Two 32 mm PVC tubes, 27.2 mm in bore, bring water into the hollow head of a pool cleaner; this part closes the head's open end round them. Take the head's rim as z = 0, with z pointing into the head. The rim is an oval of 106 x 80 mm with a 2.8 mm wall, in ASA. The tubes stand at x = ±22.5 mm on the long axis and end at z = 20. A bumper's clip also hangs here: its tongue, 9 x 3.8 mm, enters at x = -45.5 and reaches from z = -7 to z = 3. The joints must stay tight at 1 bar of vacuum inside, and carry 150 N that pulls the head off the tubes. Chlorinated water and sun; 30,000 a year.

Everything here is bonded, so the plate is ASA: it cements to the ASA head and to the PVC tubes. It is injection moulded, with all pockets along one draw.

The sockets run from the underside at z = -7 to a ledge at z = 20, 27 mm deep. Two of them give 5,430 mm2 of cement, so 150 N is 0.03 MPa. The ledge stops the tubes and leaves their full 27.2 mm bore open. Socket walls are 2.5 mm, and the bores open by 0.6° so that the core pins draw.

A lip 5 mm high and 1.6 mm thick fits inside the rim with 0.1 mm to spare; it centres the plate and lengthens the joint. Vacuum presses the plate on the rim with at most 590 N, which is 0.7 MPa there. The floor is dished to 2.8 mm thick, and a block inside it forms the pocket for the clip's tongue.

CAD program (FreeCAD, mm):

```python
"""Head plate. Closes the head from below; it has the two tube sockets and the pocket for the strap clip."""

import math
import FreeCAD as App
import Part
from FreeCAD import Vector


def tan(degrees):
    return math.tan(math.radians(degrees))


SIDES = (1, -1)
DRAFT = 1
CORE_DRAFT = 0.6
WALL = 2.8
TUBE_D, TUBE_LENGTH, TUBE_OFFSET = 32, 400, 22.5
TUBE_WALL, TUBE_START = 2.4, 154
CEMENT_GAP = 0.05
HEAD_STATION = 534
HEAD_ROWS = [(0, 53, 40, 0), (14, 52.6, 39.7, 0), (28, 52.1, 39.3, 0.3), (42, 51.2, 38.7, 1.2), (56, 49, 37.5, 2.1), (70, 44.4, 35.6, 2.2), (84, 37.2, 32.8, 1.3), (98, 27.8, 27.8, 0)]
PLATE_DROP, PLATE_EDGE, PLATE_LIP, PLATE_LIP_THICK = 7, 5, 5, 1.6
HEAD_SEAT = TUBE_START + TUBE_LENGTH - HEAD_STATION
CLIP_OFFSET = -45.5
TONGUE_WIDTH, TONGUE_THICK, TONGUE_LENGTH = 9, 3.8, 10


def ellipse(wide, deep, height):
    return Part.Wire(Part.Ellipse(Vector(0, 0, height), wide, deep).toShape())


def rectangle(x, length, width, height):
    a, b = length / 2, width / 2
    corners = [(x - a, -b), (x + a, -b), (x + a, b), (x - a, b), (x - a, -b)]
    return Part.makePolygon([Vector(px, py, height) for px, py in corners])


def turned(points, place=Vector(0, 0, 0)):
    """The solid that a profile of (radius, height) points sweeps about the z axis of a place."""
    profile = Part.Face(Part.makePolygon([Vector(r, 0, z) for r, z in points + points[:1]]))
    return profile.revolve(Vector(0, 0, 0), Vector(0, 0, 1), 360).translated(place)


def pin(diameter, start, end, place=Vector(0, 0, 0), draft=CORE_DRAFT):
    """A round with draft: it has the diameter at the height start, and narrows toward end."""
    return turned([(0, start), (diameter / 2, start), (diameter / 2 - abs(end - start) * tan(draft), end), (0, end)], place)


wide, deep = HEAD_ROWS[0][1:3]
inset = WALL + 2 * CEMENT_GAP
plate = Part.makeLoft([ellipse(wide, deep, 0), ellipse(wide - 0.4, deep - 0.4, -PLATE_DROP)], True, True)
plate = plate.makeFillet(PLATE_EDGE, [e for e in plate.Edges if abs(e.CenterOfMass.z + PLATE_DROP) < 1e-3])
lip = Part.makeLoft([
    ellipse(wide - inset, deep - inset, 0),
    ellipse(wide - inset - 0.25, deep - inset - 0.25, PLATE_LIP),
], True, True)
hollow = Part.makeLoft([
    ellipse(wide - inset - PLATE_LIP_THICK - less, deep - inset - PLATE_LIP_THICK - less, height)
    for height, less in ((PLATE_LIP, 0), (WALL - PLATE_DROP, 0.25))
], True, True)

# Sockets and pocket
seat = TUBE_D / 2 + CEMENT_GAP
mouth = seat + (HEAD_SEAT + PLATE_DROP) * tan(CORE_DRAFT)
bore, top = TUBE_D / 2 - TUBE_WALL, HEAD_SEAT + 2
floor = WALL - PLATE_DROP
x, a, b = CLIP_OFFSET + 1, (TONGUE_THICK + 6) / 2, (TONGUE_WIDTH + 4) / 2
less = (PLATE_LIP - floor) * tan(DRAFT)
# A wedge narrows along y, so it is turned to stand along z
block = Part.makeWedge(
    x - a, floor, -b, -b + less, x - a + less,
    x + a, PLATE_LIP, b, b - less, x + a - less,
).rotated(Vector(0, 0, 0), Vector(1, 0, 0), 90)

# The hollow goes round the block, which stays joined to the lip
plate = plate.fuse(lip).fuse(block).removeSplitter()
plate = plate.cut(hollow.cut(block))

for side in SIDES:
    place = Vector(side * TUBE_OFFSET, 0, 0)
    plate = plate.fuse(pin(2 * (mouth + 2.5), floor, top, place))
    plate = plate.cut(turned([(0, -PLATE_DROP), (mouth + 0.6, -PLATE_DROP), (mouth, 0.6 - PLATE_DROP), (seat, HEAD_SEAT), (bore, HEAD_SEAT), (bore, top), (0, top)], place))

length, width = TONGUE_THICK + 2 * CEMENT_GAP, TONGUE_WIDTH + 2 * CEMENT_GAP
pocket_top = TONGUE_LENGTH + 0.5 - PLATE_DROP
pocket_depth = TONGUE_LENGTH + 1
more = 2 * pocket_depth * tan(CORE_DRAFT)
pocket = Part.makeLoft([
    rectangle(CLIP_OFFSET, length, width, pocket_top),
    rectangle(CLIP_OFFSET, length + more, width + more, pocket_top - pocket_depth),
], True, True)

result = plate.cut(pocket)
Part.show(result)
```
